A small round circuit board reads the angle of a shaft. This part holds the board in the end of a metal housing and covers its back.

- Board: 22.1 mm across, 1.6 mm thick, with a notch 3 mm wide and 2 mm deep in its rim. It must not turn in its holder.
- Housing: bore 22.2 mm. The board's back lies 5.4 mm inside its end.
- An M3 set screw presses inward through the housing, 2.4 mm above the board's back.
- A connector stands in the middle of the board's back, 7 × 3 mm and 6.3 mm high with its plug. The plug is pulled out with this part in place.
- The lead turns aside 15 mm above the board.
- The part touches live tracks at 5 V.

180 a year, indoors.

The part insulates, has a small key and is needed 180 times a year, which is too few for a mould. Printing in PA12 powder suits it, dyed black.

It is a cup, 21.9 mm across and 8 mm high, that slides into the 22.2 mm bore and stands 2.6 mm out of the housing for fingers. Its 17 mm bore is 6.8 mm deep and clears the 6.3 mm connector. The wall is about 2.5 mm thick where the set screw presses.

A key, 2.4 mm wide, reaches 1.3 mm into the board's notch, so the board cannot turn. The board is bonded to the rim, and one screw then holds both.

The 1.2 mm top has a 10 × 6 mm window, through which the plug can be drawn.

The model, in build123d:

```python
"""Encoder cap. The board is keyed and bonded to it, so that the set screw holds both."""

from build123d import *

BOARD_T = 1.6
LEAD_IN = 0.3
ENCODER_D, ENCODER_CAP_D, ENCODER_CAP_BORE, ENCODER_CAP_H, ENCODER_CAP_TOP = 22.1, 21.9, 17, 8, 1.2
KEY_W, KEY_DEPTH, PLUG_WINDOW = 3, 2, (10, 6)
UP, DOWN = (Align.CENTER, Align.CENTER, Align.MIN), (Align.CENTER, Align.CENTER, Align.MAX)

with BuildPart() as cap:
    Cylinder(ENCODER_CAP_D / 2, ENCODER_CAP_H, align=UP)
    chamfer(cap.edges().group_by(Axis.Z)[-1], 2 * LEAD_IN)
    Cylinder(ENCODER_CAP_BORE / 2, ENCODER_CAP_H - ENCODER_CAP_TOP, align=UP, mode=Mode.SUBTRACT)
    with BuildSketch():
        RectangleRounded(*PLUG_WINDOW, 1)
    extrude(amount=ENCODER_CAP_H, mode=Mode.SUBTRACT)
    with Locations((0, (KEY_DEPTH - ENCODER_D) / 2, 0)):
        Box(KEY_W - 2 * LEAD_IN, KEY_DEPTH - 2 * LEAD_IN, BOARD_T - LEAD_IN, align=DOWN)

result = cap.part
```
